Four posts set the working gap of a spring-applied brake and keep its moving plate from turning. 800 a year.
- Each stands on the magnet's pole face at radius 36.5 mm. An M3 screw through it holds a fixed plate on its far end.
- Stacked between pole face and fixed plate: a 0.2 mm gap, a 4.5 mm steel armature and a 4.0 mm friction disc. The last two vary slightly from set to set; the gap must not.
- The armature slides 0.2 mm along the posts, in open notches 6.1 mm wide.
- Braking puts 1.45 N m on the armature, and in the worst case a single post takes it all.
- The magnet must not draw the armature sideways against the posts.

The length is the function: 0.2 + 4.5 + 4.0 = 8.7 mm, ground in sets of four to suit the armature and disc they will work with. No plating follows that could alter it.

Stainless steel 303 is practically non-magnetic, so a post does not carry flux into the notch and pull the armature against itself. It also turns well from bar.

The outside is 5.5 mm, which leaves 0.6 mm of play in the notch, so the armature slides freely. The 3.2 mm bore passes the M3 screw and leaves a wall of 1.15 mm. If one post takes all the torque, it sees 1.45 / 0.0365 = 40 N sideways, close to its clamped foot. The ends are plain and square, since they are the measuring faces.

The model, in CadQuery:

```python
"""Brake spacer."""

import cadquery as cq

HOUSING_L = 63
MAGNET_BODY_L = 21.5
AIR_GAP = 0.2  # set by grinding the spacers to suit armature and friction disc
ARMATURE_T = 4.5
FRICTION_T = 4
POLE_AT = HOUSING_L + MAGNET_BODY_L
ARMATURE_AT = POLE_AT + AIR_GAP
FRICTION_AT = ARMATURE_AT + ARMATURE_T
BRAKE_COVER_AT = FRICTION_AT + FRICTION_T
SPACER_L = BRAKE_COVER_AT - POLE_AT
SPACER_D = 5.5
SPACER_BORE = 3.2

result = (
    cq.Workplane("XY")
    .circle(SPACER_D / 2)
    .circle(SPACER_BORE / 2)
    .extrude(SPACER_L)
)
```
